A robot arm works in rain under a sewn cover that turns with its column. The cover's arched main panel is open toward the shoulder joint; this panel closes that end, in an upright plane 157 mm beside the turning axis. Coordinates: y rearward from that axis, z up from the cover's lower hem.

- Seam to the arched panel: an arch from y -580 to 585, 559 high at its crown, y 60. The arched panel's gathers and loose folds stand outside that line.
- Shoulder joint: axis at (-330,223). A crank sweeps to 300 mm from it, and cables pass there. A separate gaiter, sewn to this panel's outer side, covers the gap above and behind the joint; in front it stays open.
- Two M6 spacers on the column hold the panel, at (238,28) and (375,243).
- Below the hem, the panel must join a flat apron at z -27, inside a deck hole of 392 mm radius.
- Sun, dust, washing; 100 a year.

The panel lies in one plane, so it is cut flat from 1 mm coated fabric, with no gathers or darts. Its upper and rear seam line follows the arch with its gathers and folds, so the two hems meet when they are sewn. An outline that ended there would leave no cloth to stitch, so the panel is cut 10 mm larger along the arch and along the tongue's foot. This allowance is snipped where the line bends, folded over onto the arched panel and the apron, and stitched to them. At the foot it starts behind the round opening and narrows at its rear end, so that it lies on the apron and clear of the crank.

A 620 mm round opening on the shoulder's axis leaves 10 mm round the crank's sweep. It takes away most of the front, so the panel ends at about y -454, where only a narrow tip is left under the arch.

Below the hem a straight tongue drops 27 mm to the apron. In this plane the deck hole is 359 mm to each side; the tongue stops at y 355 and so turns 4 mm clear of the edge. In front the round opening cuts it off at y -147; from there to y -355 the apron's straight edge stays free, and rain can pass it.

Two 6.6 mm holes take the screws into the spacers. They hold the fabric flat and away from the moving link.

CAD program (FreeCAD, mm):

```python
"""Skirt side, drawn flat as it is cut, with its seam allowance: x here is the brief's y, y is the brief's z, and the thickness along z points toward the turning axis."""

import math

import FreeCAD as App
import Part
from FreeCAD import Vector

CLEAR = {3: 3.4, 4: 4.5, 5: 5.5, 6: 6.6, 8: 9, 10: 11, 12: 13.5, 16: 17.5, 20: 22, 24: 25}
FOOT_Z = 455
SHOULDER_OUT = 330
SHOULDER_UP = 645
BASE_RISE = 120
BASE_H = 195
COLUMN_Z = BASE_H + BASE_RISE
COLUMN_A2 = (-SHOULDER_OUT, SHOULDER_UP - COLUMN_Z)
STAY_X = -157
COLUMN_STAYS = [(238, 135), (375, 350)]
CLOTH_T, HEM = 1, 4
SKIRT_Z, APRON_R, APRON_DROP = 877, 388, 27
SKIRT = [(-157, -580, 585, 555, 60, 5, 12, 0), (15, -580, 585, 555, 60, 5.4, 14, 0), (75, -580, 400, 485, -150, 4.2, 14, 0), (170, -565, 290, 405, -240, 3.4, 14, 0), (270, -545, 150, 345, -310, 3.2, 10, 0),
         (330, -515, 100, 305, -310, 2.8, 2, 0), (420, -455, 0, 215, -230, 2.8, 2, 0), (492, -385, -105, 160, -200, 2.8, 2, 0), (500, -340, -160, 12, -250, 2.4, 0, 0)]
SIDE_OPENINGS = (310, 252)  # radii in which the link's crank and cables swing
SEAM = 10  # allowance that is folded over and stitched


def polar(r, degrees):
    return r * math.cos(math.radians(degrees)), r * math.sin(math.radians(degrees))


def chances(seed):
    """Repeatable random numbers from 0 to 1, by the Mersenne Twister (MT19937)."""
    size, mask = 624, 0xFFFFFFFF
    state = [19650218]
    for i in range(1, size):
        state.append((1812433253 * (state[-1] ^ (state[-1] >> 30)) + i) & mask)
    i = 1
    for step in range(2 * size - 1):
        mixed = state[i - 1] ^ (state[i - 1] >> 30)
        if step < size:
            state[i] = ((state[i] ^ (mixed * 1664525)) + seed) & mask
        else:
            state[i] = ((state[i] ^ (mixed * 1566083941)) - i) & mask
        i += 1
        if i == size:
            state[0] = state[-1]
            i = 1
    state[0] = 0x80000000
    while True:
        for i in range(size):
            y = (state[i] & 0x80000000) | (state[(i + 1) % size] & 0x7FFFFFFF)
            state[i] = state[(i + 397) % size] ^ (y >> 1) ^ (0x9908B0DF if y & 1 else 0)
        words = []
        for y in state:
            y ^= y >> 11
            y ^= (y << 7) & 0x9D2C5680
            y ^= (y << 15) & 0xEFC60000
            words.append(y ^ (y >> 18))
        for a, b in zip(words[::2], words[1::2]):
            yield ((a >> 5) * 67108864 + (b >> 6)) / 9007199254740992


def stations(rows, step):
    """Rows at short steps."""
    found = []
    for a, b in zip(rows, rows[1:]):
        count = max(1, round((b[0] - a[0]) / step))
        found += [[u + (v - u) * k / count for u, v in zip(a, b)] for k in range(count)]
    return found + [list(rows[-1])]


def arch(row):
    w0, w1, high, crown, full = row[1:6]

    def quarter(w):
        turns = [math.pi * k / 240.01 for k in range(121)]
        return [Vector(crown + (w - crown) * math.cos(t) ** (2 / full), HEM + high * math.sin(t) ** (2 / full), 0) for t in turns]

    return [Vector(w0, HEM - 0.01, 0)] + quarter(w0) + quarter(w1)[-2::-1] + [Vector(w1, HEM - 0.01, 0)]


def lengths_along(fine):
    run = [0]
    for a, b in zip(fine, fine[1:]):
        run.append(run[-1] + (b - a).Length)
    return run


def drape(rows, steps, folds, seed):
    """The inside of a panel at its first end, with its gathers and long loose folds (count, height)."""
    chance = chances(seed)

    def uniform(a, b):
        return a + (b - a) * next(chance)

    girth = max(lengths_along(arch(row))[-1] for row in stations(rows, steps[0]))
    first, last = rows[0][0], rows[-1][0]
    columns = 2 * round(girth / steps[1] / 2)
    # The folds start after three numbers for each column
    for _ in range(3 * (columns + 1)):
        next(chance)
    ridges = [(Vector(uniform(first, last), uniform(0, girth), 0), Vector(*polar(1, uniform(-65, 65))), uniform(130, 300), uniform(45, 80), uniform(0.5, 1)) for _ in range(folds[0])]

    row = rows[0]
    fine = arch(row)
    run = lengths_along(fine)
    size = min(1, max(row[3] - 12, 0) / 110, run[-1] / 300)
    points = []
    for j in range(columns + 1):
        u, hem = j / columns, min(1, 0.5 * min(j, columns - j))
        k = next((n for n, length in enumerate(run) if length > u * run[-1]), len(run) - 1)
        here = fine[k - 1] + (fine[k] - fine[k - 1]) * ((u * run[-1] - run[k - 1]) / (run[k] - run[k - 1]))
        way = (fine[k] - fine[k - 1]).normalize()
        loose = 0
        for middle, heading, long, wide, high in ridges:
            off = Vector(row[0], u * girth, 0) - middle
            loose = max(loose, high * (1 - abs(off.dot(heading)) / long) * max(0, 1 - abs(off.cross(heading).z) / wide))
        gather = row[6] * (j % 2) * float(0.06 < u < 0.42)
        out = size * hem * (folds[1] * loose + gather)
        points.append(here + Vector(-way.y, way.x, 0) * out)
    return [Vector(points[0].x, 0, 0)] + points + [Vector(points[-1].x, 0, 0)]


def end_of(inside):
    """The outer face's line, a cloth's thickness outside the inner one."""
    ways = [(b - a).normalize() for a, b in zip(inside, inside[1:])]
    line = []
    for p, a, b in zip(inside, ways[:1] + ways, ways + ways[-1:]):
        way = (a + b).normalize()
        line.append((p.x - way.y * CLOTH_T, p.y + way.x * CLOTH_T))
    return line[::-1]


def flat_panel(points, holes):
    """A flat panel, cut to points; holes: (x, y, diameter)."""
    corners = [Vector(x, y, 0) for x, y in points]
    panel = Part.Face(Part.makePolygon(corners + corners[:1])).extrude(Vector(0, 0, CLOTH_T))
    for x, y, d in holes:
        panel = panel.cut(Part.makeCylinder(d / 2, CLOTH_T, Vector(x, y, 0)))
    return panel.removeSplitter()


def let_out(line, width):
    """A seam line moved out by its allowance; the outside lies to the right of it."""
    spots = [Vector(u, v, 0) for u, v in line]
    ways = [(b - a).normalize() for a, b in zip(spots, spots[1:])]
    out = [here + Vector(a.y + b.y, -a.x - b.x, 0) * (width / (1 + a.dot(b))) for here, a, b in zip(spots, ways[:1] + ways, ways + ways[-1:])]
    return [(p.x, p.y) for p in out]


SKIRT_UP = SKIRT_Z - FOOT_Z - COLUMN_Z

(y, z), chord = COLUMN_A2, math.sqrt(APRON_R ** 2 - STAY_X ** 2)
rim = [(u, v) for u, v in end_of(drape(SKIRT, (42, 21), (60, 50), 3)) if u > y - 0.4 * SIDE_OPENINGS[0]]
holes = [(y, z - SKIRT_UP, 2 * SIDE_OPENINGS[0])] + [(u, v - SKIRT_UP, CLEAR[6]) for u, v in COLUMN_STAYS]

# The foot's allowance starts behind the round opening, and narrows with the apron on which it is folded
start = math.ceil(y + math.sqrt(SIDE_OPENINGS[0] ** 2 - (z - SKIRT_UP + APRON_DROP) ** 2))
end = math.sqrt(APRON_R ** 2 - (STAY_X - SEAM) ** 2)
foot = [(start, -APRON_DROP), (start, -APRON_DROP - SEAM), (end, -APRON_DROP - SEAM), (chord, -APRON_DROP)]

result = flat_panel(let_out(rim, SEAM) + [rim[-1], (rim[-1][0], -APRON_DROP), *foot, (chord, 0)], holes)
Part.show(result)
```
